- Last long link of a welding robot: it carries the wrist in a fork and houses the wrist's drives.
- Datum: wrist centre; x to the rear along the roll axis, z up, y across.
- Roll reducer's output: face at x = 412, 97 mm across, eight M6 on 70; 200 N·m peak.
- Bend reducer: 63 mm body, 79 mm flange seated at y = 72, on the y axis; six M4 on 71.
- Opposite, a 78 x 10 mm bearing from y = -82 to -72.
- Two 40 mm square motors, 110 long, lie along y: at (x 254, z 72) from y = 72 inward, at (334, 74) from y = -60 inward. A belt shaft's seat at (203, 56), y = -60.
- The wrist fills y = -70 to 45 at the bend axis; its body, 109 mm wide, reaches y = 54.5. It folds 40° back from straight down and, swung up past straight ahead, 15° back from straight up.
- A 16 mm cable follows the x axis. A 33 mm sleeve through the roll reducer, which ends at x = 402, brings it in together with the motors' four 4.5 mm leads.
- With its covers it must enter a 250 mm opening.
- 300 a year.

Everything here hangs at the end of a long arm, so the metal is aluminium. A sand casting in A356 gives fork, motor chamber and belt rooms in one piece, and needs only patterns and cores. Most walls are 5 to 7 mm. The fork's cheeks are 10 and 14 mm. The rail between the tunnel and the belt room on the +y side is solid, up to 26 mm thick, and so is the rim of the round flange at the roll reducer, 32 mm thick, so the foundry must feed or chill both.

The two side faces are 204 mm apart. The motors lie across the arm between them, one behind the other, and each passes a milled window. Flat lids close the belt rooms, and the whole stays well inside 250 mm.

The fork is 130 mm wide and opens back to x = 125. Both bend-axis bores are finished in line, because the wrist runs in the two of them. Behind the fork the underside arches upward, which gives the folded wrist more room.

The cable lies in a tunnel 88 mm wide, open below, so it can be laid in from underneath. The tunnel ends at a 14 mm thick wall with a 3 mm recess that centres the roll reducer's output. An opening in the top gives access to the motors' plugs.

The model, in CadQuery:

```python
"""Forearm."""

import math
import cadquery as cq

FOREARM = 640
X, Y, Z = cq.Vector(1, 0, 0), cq.Vector(0, 1, 0), cq.Vector(0, 0, 1)
STOCK, DRAFT, LEAD = 2, 1.2, 0.6  # machining stock, draft in degrees, lead-in chamfer
PITCH = {3: 0.5, 4: 0.7, 5: 0.8, 6: 1, 8: 1.25, 10: 1.5, 24: 1.5}
TAP_DRILL = {3: 2.5, 4: 3.3, 5: 4.2, 6: 5, 8: 6.8, 10: 8.5, 24: 22.5}
CLEAR = {3: 3.4, 4: 4.5, 5: 5.5, 6: 6.6, 8: 9, 10: 11}
GAUGE_D, GAUGE_L = 4, 6  # the holes by which each joint is zeroed
DIAMONDS = {4: (3, 5), 6: (4, 6), 8: (6, 9)}  # shank diameter and length of locating pins by their heads, after DIN 6321 form C
GRIP = 0.01
LIP = 1.5
RECESS = 3
J4_OUT_D = 97
J4_OUT = 25
J4_OUT_PCD = 70
J5_BODY = 63
J5_OD = 79
J5_PCD = 71
B6812_OD = 78
BELT_J5 = (3, 200, 30, 18)  # pitch, teeth of the belt, of the large and of the small pulley
BELT_J6_MOTOR, BELT_J6_WRIST = (3, 128, 60, 18), (3, 180, 60, 18)
J4_SEAT = -203
SLEEVE_OD = 33
SLEEVE_ID = 30
SLEEVE_HOLE = SLEEVE_OD + 0.6
FOREARM_OUTLINE = [(-62, 62, 62), (-62, -62, 62), (25.6, -62, 62), (47.6, -40, 10), (150, -14, 400), (270, 1, 600), (391, 1, 6), (391, 113, 36), (245, 114, 330), (45, 62, 90)]
FOREARM_OUTLINE[6] = (391, 6, 6)
COVER_SCREWS = [(-22, 50), (148, 82), (364, 103), (383, 14), (168, -4), (1, -54)]
FOREARM_Y, FOREARM_WALL = 102, 6  # half the width under the covers
FLANGE_R, FLANGE_FRONT, FLANGE_IN = 76, 380, 398
FLANGE_REAR = FOREARM + J4_SEAT - J4_OUT + RECESS
FORK_END, FORK_NEAR, FORK_FAR, TUNNEL_R = 125, -72, 58, 44
NEAR_PAD, FAR_PAD, NEAR_CHEEK = -60, 72, -82  # seats of the wrist drives
GUSSET = [(384, 12, 0), (135, 0, 0), (135, -17, 0), (255, -19, 420), (384, -62, 0)]
GUSSET_RIBS, RIB_Y, ROLL_MARK = (222, 313, 372), TUNNEL_R + 1.5, (376, -64)
HATCH_X, HATCH_Z, HATCH, HATCH_OPENING, HATCH_SCREWS = 295, 115, (80, 104), (56, 80), (68, 92)  # over the wrist motors' plugs
J5_MOTOR_ANGLE, MIDDLE_ANGLE, J6_MOTOR_ANGLE = 15.8, 15.5, 7.5  # lines of the belts
PLATE_SCREWS = [(-38, 15), (-16, -30), (16, -30)]
MOTOR_PLATE = [(-46, 23, 6), (-46, -5, 10), (-24, -37, 6), (25, -37, 6), (25, 23, 6)]
MOTOR_WINDOW = (24, 31, 22.5)  # from a wrist motor's axis: to its plain side, to its plugs' side, up and down
SEAT_FLANGE = 54
SEAT_BODY = 28
SEAT_PCD = 42
LEAD_WAY, LEAD_WAY_Z, LEAD_WAY_L = (294, 6), 41, 10  # where the wrist motors' leads come up from the tunnel


def side(y):
    """The workplane at y: x to the right, z up, its normal toward -y."""
    return cq.Workplane("XZ", origin=(0, y, 0))


def polar(radius, angle, centre=(0, 0)):
    return centre[0] + radius * math.cos(math.radians(angle)), centre[1] + radius * math.sin(math.radians(angle))


def circle_of(pcd, count, start=0, centre=(0, 0)):
    return [polar(pcd / 2, start + k * 360 / count, centre) for k in range(count)]


def corners_of(width, height, centre=(0, 0)):
    return [(centre[0] + a * width / 2, centre[1] + b * height / 2) for a, b in ((1, 1), (-1, 1), (-1, -1), (1, -1))]


def rectangle(u0, v0, u1, v1, r=0):
    return [(u0, v0, r), (u1, v0, r), (u1, v1, r), (u0, v1, r)]


def moved(corners, du, dv):
    return [(u + du, v + dv, *rest) for u, v, *rest in corners]


def turns_of(corners):
    """Each corner (u, v, radius) of an outline that runs anticlockwise, with its way in, way out and turn."""
    for k, (u, v, r) in enumerate(corners):
        here, before, after = cq.Vector(u, v), cq.Vector(*corners[k - 1][:2]), cq.Vector(*corners[(k + 1) % len(corners)][:2])
        way_in, way_out = (here - before).normalized(), (after - here).normalized()
        yield here, r, way_in, way_out, math.atan2(way_in.cross(way_out).z, way_in.dot(way_out))


def inset(corners, by):
    """The same outline, moved inward."""
    points = [(here + Z.cross(a + b) * (by / (1 + a.dot(b))), r and max(r - math.copysign(1, turn) * by, 2)) for here, r, a, b, turn in turns_of(corners)]
    return [(p.x, p.y, r) for p, r in points]


def outline(plane, corners):
    """A closed wire of straight lines and tangent arcs on a workplane."""
    bends = []
    for here, r, a, b, turn in turns_of(corners):
        reach = r * math.tan(abs(turn) / 2)
        bends.append((here - a * reach, here + (b - a).normalized() * (r / math.cos(turn / 2) - r), here + b * reach, r, a))
    last = bends[-1][2]
    wire = plane.moveTo(last.x, last.y)
    for start, middle, end, r, way in bends:
        if (start - last).dot(way) > 0.15 or not r:
            wire = wire.lineTo(start.x, start.y)
        if r:
            wire = wire.threePointArc(middle, end)
        last = end
    return wire.close()


def drafted(corners, y, draft=DRAFT):
    """A side outline drawn from the middle plane out to y, with draft."""
    top = inset(corners, abs(y) * math.tan(math.radians(draft)))
    return cq.Workplane(obj=cq.Solid.makeLoft([outline(side(0), corners).val(), outline(side(y), top).val()], True))


def slab(corners, y0, y1):
    """A side outline drawn from y0 to y1."""
    return outline(side(y0), corners).extrude(y0 - y1)


def facing(at, along):
    return cq.Plane(cq.Vector(at), None, along)


def turned(profile, at=(0, 0, 0), along=Z):
    """A profile of (radius, length) or (radius, length, fillet), revolved about a line."""
    body = outline(side(0), [(*p, 0)[:3] for p in profile]).revolve(360, (0, 0, 0), (0, 1, 0))
    return cq.Workplane(obj=body.val().moved(cq.Location(facing(at, along))))


def rod(d, at, along, length):
    return cq.Workplane(facing(at, along)).circle(d / 2).extrude(length)


def brick(x0, x1, y0, y1, z0, z1):
    return cq.Workplane("XY", origin=(x0, y0, z0)).box(x1 - x0, y1 - y0, z1 - z0, centered=False)


def group(bodies):
    """Bodies that are added or taken away together."""
    together = cq.Workplane("XY")
    for body in bodies:
        together.add(body)
    return together


def on_x(x, points):
    return [cq.Vector(x, y, z) for y, z in points]


def on_y(y, points):
    return [cq.Vector(x, y, z) for x, z in points]


def on_z(z, points):
    return [cq.Vector(x, y, z) for x, y in points]


ORIGIN = [(0, 0)]


def cutter(kind, d, depth):
    """The profile of a round feature."""
    r = d / 2
    if kind == "face":
        return [(0, -depth), (r, -depth), (r, 0), (0, 0)]
    if kind == "seat":
        return [(0, -0.5), (r + LEAD, -0.5), (r + LEAD, 0), (r, LEAD), (r, depth), (0, depth)]
    if kind == "tap":
        core, end = TAP_DRILL[d] / 2, depth + 2 * PITCH[d]
        return [(0, -0.5), (r, -0.5), (r, depth), (core, depth), (core, end), (0, end + 0.36 * core)]
    return [(0, -0.5), (r, -0.5), (r, depth), (0, depth)]


def shank_hole(head, at, along, through=0):
    """Takes the shank of a diamond pin, or goes through a piece of that thickness"""
    shank, shank_l = DIAMONDS[head]
    return "ream", [cq.Vector(at)], along, shank, through or shank_l + 2


def gauge_hole(at, along):
    """One of a pair on the two sides of a joint, which a two-pin gauge enters only at the joint's zero"""
    return "ream", [cq.Vector(at)], along, GAUGE_D, GAUGE_L


def machine(part, cuts):
    """Takes round features out of a part."""
    for kinds in (("face",), ("room",), ("seat",), ("drill", "ream", "tap", "tap through")):
        tools = [turned(cutter(kind, d, depth), p, along) for kind, points, along, d, depth in cuts.values() if kind in kinds for p in points]
        part = part.cut(group(tools))
    return part


def blend(part, body, radius):
    """Adds a body to a part, with a fillet where they meet."""
    old = cq.Compound.makeCompound(part.edges().vals() + body.edges().vals())
    return (
        part.union(body)
        .edges()
        .filter(lambda e: old.distance(cq.Vertex.makeVertex(*e.positionAt(0.5).toTuple())) > 1e-3)
        .fillet(radius)
    )


def oblong(size, centre=(0, 0), r=0):
    return moved(rectangle(-size[0] / 2, -size[1] / 2, size[0] / 2, size[1] / 2, r), *centre)


def disc(d):
    return rectangle(-d / 2, -d / 2, d / 2, d / 2, d / 2)


def belt_span(pitch, teeth, large, small):
    """The distance between the pulleys' axes."""
    r1, r2 = (n * pitch / (2 * math.pi) for n in (large, small))
    span = teeth * pitch / 2
    for _ in range(30):
        lean = math.asin((r1 - r2) / span)
        span = (teeth * pitch - r1 * (math.pi + 2 * lean) - r2 * (math.pi - 2 * lean)) / (2 * math.cos(lean))
    return span


J5_MOTOR = polar(belt_span(*BELT_J5), J5_MOTOR_ANGLE)
MIDDLE = polar(belt_span(*BELT_J6_WRIST), MIDDLE_ANGLE)
J6_MOTOR = polar(belt_span(*BELT_J6_MOTOR), J6_MOTOR_ANGLE, MIDDLE)
ROUND_WAY = 20
J5_CASE_DOWEL, HATCH_SCREW_AT = polar(J5_PCD / 2, 15), corners_of(*HATCH_SCREWS, (HATCH_X, 0))
FOREARM_CUTS = {  # kind, points, direction, diameter, depth
    "flange": ("face", on_x(FLANGE_REAR, ORIGIN), -X, 2 * FLANGE_R + 8, 4),
    "J4 recess": ("seat", on_x(FLANGE_REAR, ORIGIN), -X, J4_OUT_D, RECESS),
    "sleeve seat": ("seat", on_x(FLANGE_REAR - RECESS, ORIGIN), -X, SLEEVE_HOLE, FLANGE_REAR - FLANGE_IN - 2),
    "J4 screws": ("drill", on_x(FLANGE_REAR - RECESS, circle_of(J4_OUT_PCD, 8, 22.5)), -X, CLEAR[6], 17),
    "J4 dowel": shank_hole(6, (FLANGE_REAR - RECESS, J4_OUT_PCD / 2, 0), -X, 17),
    "J4 gauge": gauge_hole((FLANGE_REAR - 10, FLANGE_R, 0), -Y),
    "J5 face": ("face", on_y(FAR_PAD, ORIGIN), -Y, J5_OD + 5, 3),
    "J5 bore": ("seat", on_y(FAR_PAD, ORIGIN), -Y, J5_BODY, FAR_PAD - FORK_FAR + 1),
    "J5 screws": ("tap through", on_y(FAR_PAD, circle_of(J5_PCD, 6, 45)), -Y, 4, FAR_PAD - FORK_FAR + 2),
    "J5 dowel": shank_hole(4, on_y(FAR_PAD, [J5_CASE_DOWEL])[0], -Y),
    "J5 gauge": gauge_hole((0, FORK_FAR + 6, 62.8), -Z),
    "support bore": ("seat", on_y(NEAR_CHEEK, ORIGIN), Y, B6812_OD - GRIP, FORK_NEAR - NEAR_CHEEK + 1),
    "J5 plate screws": ("tap through", on_y(FAR_PAD, moved(PLATE_SCREWS, *J5_MOTOR)), -Y, 4, 13),
    "J6 plate screws": ("tap through", on_y(NEAR_PAD, moved(PLATE_SCREWS, *J6_MOTOR)), Y, 4, 13),
    "seat pad": ("face", on_y(NEAR_PAD, [MIDDLE]), Y, SEAT_FLANGE + 10, 3),
    "seat hole": ("room", on_y(NEAR_PAD, [MIDDLE]), Y, SEAT_BODY + 4, 12),
    "seat screws": ("tap through", on_y(NEAR_PAD, circle_of(SEAT_PCD, 3, 90, MIDDLE)), Y, 4, 13),
    "near cover screws": ("tap", on_y(-FOREARM_Y, COVER_SCREWS), Y, 4, 9),
    "far cover screws": ("tap", on_y(FOREARM_Y, COVER_SCREWS), -Y, 4, 9),
    "hatch screws": ("tap through", on_z(HATCH_Z, HATCH_SCREW_AT), -Z, 4, 9),
}


def motor_pad(motor):
    return moved(inset(MOTOR_PLATE, -2.5), *motor)


def motor_window(motor):
    """The two motors' plugs face each other, under the hatch."""
    plain, plugs, half = MOTOR_WINDOW
    left, right = (plain, plugs) if motor == J5_MOTOR else (plugs, plain)
    return moved(rectangle(-left, -half, right, half, 6), *motor)


WINDOWS = [(J5_MOTOR, FAR_PAD - 10, FAR_PAD + 4), (J6_MOTOR, NEAR_PAD - 4, NEAR_PAD + 10)]
HATCH_SEAT = (HATCH_X - HATCH[0] / 2 - 10, HATCH_X + HATCH[0] / 2 + 3)


def roll_mark():
    """The round boss in front of the flange's foot, which shows J4's zero."""
    return turned([(0, -22), (9.5, -22, 2), (10, 0), (9.5, 22, 2), (0, 22)], (ROLL_MARK[0], 0, ROLL_MARK[1]), Y)


def forearm_outside():
    grown = inset(FOREARM_OUTLINE, -FOREARM_Y * math.tan(math.radians(DRAFT)))
    body = drafted(grown, -FOREARM_Y - STOCK).union(drafted(grown, FOREARM_Y + STOCK))
    flange = turned([(0, FLANGE_FRONT), (FLANGE_R, FLANGE_FRONT, 4), (FLANGE_R, FLANGE_REAR + STOCK), (0, FLANGE_REAR + STOCK)], along=X)
    hatch_pad = oblong((HATCH[0] + 2, 12), (HATCH_X, HATCH_Z - 3), 2)
    return (
        blend(body, flange, 3)
        .union(slab(GUSSET, TUNNEL_R - 1, TUNNEL_R + 9))
        .union(group([roll_mark(), *[rod(12, (x, RIB_Y, -17), Z, 40) for x in GUSSET_RIBS]]))
        .union(group([drafted(hatch_pad, way * (HATCH[1] / 2 + 1)) for way in (-1, 1)]))
    )


def forearm_rooms():
    lead_boss = rod(ROUND_WAY + 2 * LIP + 5, (*LEAD_WAY, LEAD_WAY_Z), Z, LEAD_WAY_L)
    # the fork, and the tunnel in which the torch cable lies
    way = (
        outline(cq.Workplane("XY", origin=(0, 0, -90)), rectangle(-90, FORK_NEAR, FORK_END, FORK_FAR, 16))
        .extrude(220)
        .union(rod(2 * TUNNEL_R, (FORK_END - 5, 0, 0), X, FLANGE_IN - FORK_END + 5))
        .union(brick(FORK_END - 5, FLANGE_FRONT - 1, -TUNNEL_R + 0.5, TUNNEL_R - 0.5, -90, 0))
        .union(rod(SLEEVE_ID, (FLANGE_FRONT, 0, 0), X, 50))
        .cut(group([rod(12, (x, RIB_Y, -20), Z, 50) for x in GUSSET_RIBS]))
        .cut(group([roll_mark(), lead_boss]))
    )
    # the two wrist motors lie across it
    chamber = (
        slab(inset(FOREARM_OUTLINE, FOREARM_WALL - 1), NEAR_PAD + 9, FAR_PAD - 9)
        .intersect(brick(FORK_END + FOREARM_WALL, 400, -100, 100, 24, 130))
        .cut(rod(2 * (TUNNEL_R + FOREARM_WALL), (0, 0, 0), X, 400))
        .cut(lead_boss)
        .union(rod(ROUND_WAY, (*LEAD_WAY, 10), Z, 50))
        .union(group([slab(inset(motor_window(motor), STOCK), y0, y1) for motor, y0, y1 in WINDOWS]))
    )
    pockets = []
    for floor, rim, pads in (
        (NEAR_PAD + STOCK, -FOREARM_Y - 4, [motor_pad(J6_MOTOR), moved(disc(SEAT_FLANGE + 6), *MIDDLE)]),
        (FAR_PAD - STOCK, FOREARM_Y + 4, [motor_pad(J5_MOTOR), disc(J5_OD + 2)]),
    ):
        out = math.copysign(1, rim)
        # the belts' rooms
        pocket = (
            slab(inset(FOREARM_OUTLINE, FOREARM_WALL - 1), floor, rim)
            .cut(group([rod(13, p, Y * out, 60) for p in on_y(floor - out, COVER_SCREWS)]))
            .cut(group([slab(pad, floor - out, floor + 2 * STOCK * out) for pad in pads]))
        )
        if out < 0:
            pocket = pocket.cut(brick(-90, FORK_END + FOREARM_WALL, NEAR_CHEEK, 0, -90, 130))
        pockets.append(pocket)
    bores = [rod(B6812_OD - 2 * STOCK, (0, NEAR_CHEEK - 3, 0), Y, 20), rod(J5_BODY - 2 * STOCK, (0, FORK_FAR - 3, 0), Y, 24)]
    return [way, *pockets, chamber, *bores]


def forearm_casting():
    forearm = forearm_outside()
    for room in forearm_rooms():
        forearm = forearm.cut(room)
    return forearm


forearm = (
    forearm_casting()
    .intersect(brick(-100, 450, -FOREARM_Y, FOREARM_Y, -100, 150))  # the covers' faces
    .cut(group([slab(motor_pad(J6_MOTOR), NEAR_PAD - 3, NEAR_PAD), slab(motor_pad(J5_MOTOR), FAR_PAD, FAR_PAD + 3)]))
    .cut(group([slab(motor_window(motor), y0, y1) for motor, y0, y1 in WINDOWS]))
    .cut(brick(*HATCH_SEAT, -FOREARM_Y, FOREARM_Y, HATCH_Z, HATCH_Z + 5))
    .cut(outline(cq.Workplane("XY", origin=(0, 0, HATCH_Z)), oblong(HATCH_OPENING, (HATCH_X, 0), 8)).extrude(-9))
)

result = machine(forearm, FOREARM_CUTS)
```
